An 18 g depth camera must look 35° down at the floor from inside a robot's column. Two identical supports, one at each end, hold it off a flat steel cover.

Take the cover's inner face as z = 0, with y up. Each support sits on a 3.4 mm hole in the cover, through which an M3 × 8 screw reaches 6 mm in. On the same axis, 22 mm off the cover, is the centre of one of the camera's two mounting holes, at the back of its plate. The camera's plate is 60 mm long, 16 mm high and 3 mm thick, with its two holes 26 mm either side of the middle; M3 × 8 screws go through it, square to its face.

The supports pass through an opening in the column whose edge is 5.5 mm outboard of the hole. The angle must hold without adjustment. Yearly need: 2,000.

The angle is the whole job, so I build it into the part: a piece of bar with one end sawn square and the other at 35°. At this volume that needs only a saw, a drill and a tap, and there is no bend whose angle could drift.

The bar is aluminium 6061-T6, 8 × 20 mm. 8 mm reaches 4 mm outboard of the hole and leaves 1.5 mm to the opening's edge. 20 mm, cut at 35°, gives a slanted face 24 mm long, so the 16 mm plate rests on it over its full height and can't rock.

On its axis the post is 22 mm long; it runs from 15 mm at the lower edge to 29 mm at the upper one, which turns the camera downward.

Each end has an M3 thread 8 mm deep, square to its own face. The screws reach 6 and 5 mm in, and the two drilled holes end more than 5 mm apart.

CAD program (FreeCAD, mm):

```python
"""Stereo camera post. It stands on the hatch at z = 0; its slanted end tilts the camera toward the floor."""

import math
import FreeCAD as App
import Part
from FreeCAD import Vector

PITCH = {3: 0.5, 4: 0.7, 5: 0.8, 6: 1, 8: 1.25, 10: 1.5}


def sin(angle):
    return math.sin(math.radians(angle))


def cos(angle):
    return math.cos(math.radians(angle))


STEREO_TILT = 35
STEREO_POST, STEREO_BAR, STEREO_TAP = 22, (8, 20), 8

POST_END = Vector(0, 0, STEREO_POST)
POST_END_DIR = Vector(0, -sin(STEREO_TILT), cos(STEREO_TILT))

w, h = STEREO_BAR
rise = h / 2 * sin(STEREO_TILT) / cos(STEREO_TILT)
side = Part.makePolygon([
    Vector(-w / 2, -h / 2, 0),
    Vector(-w / 2, h / 2, 0),
    Vector(-w / 2, h / 2, STEREO_POST + rise),
    Vector(-w / 2, -h / 2, STEREO_POST - rise),
    Vector(-w / 2, -h / 2, 0),
])
bar = Part.Face(side).extrude(Vector(w, 0, 0))

for end, way in ((Vector(0, 0, 0), Vector(0, 0, 1)), (POST_END, -POST_END_DIR)):
    bar = bar.cut(Part.makeCylinder(3 / 2, STEREO_TAP, end, way))
    bar = bar.cut(Part.makeCylinder((3 - PITCH[3]) / 2, STEREO_TAP + 2 * PITCH[3], end, way))

result = bar
Part.show(result)
```
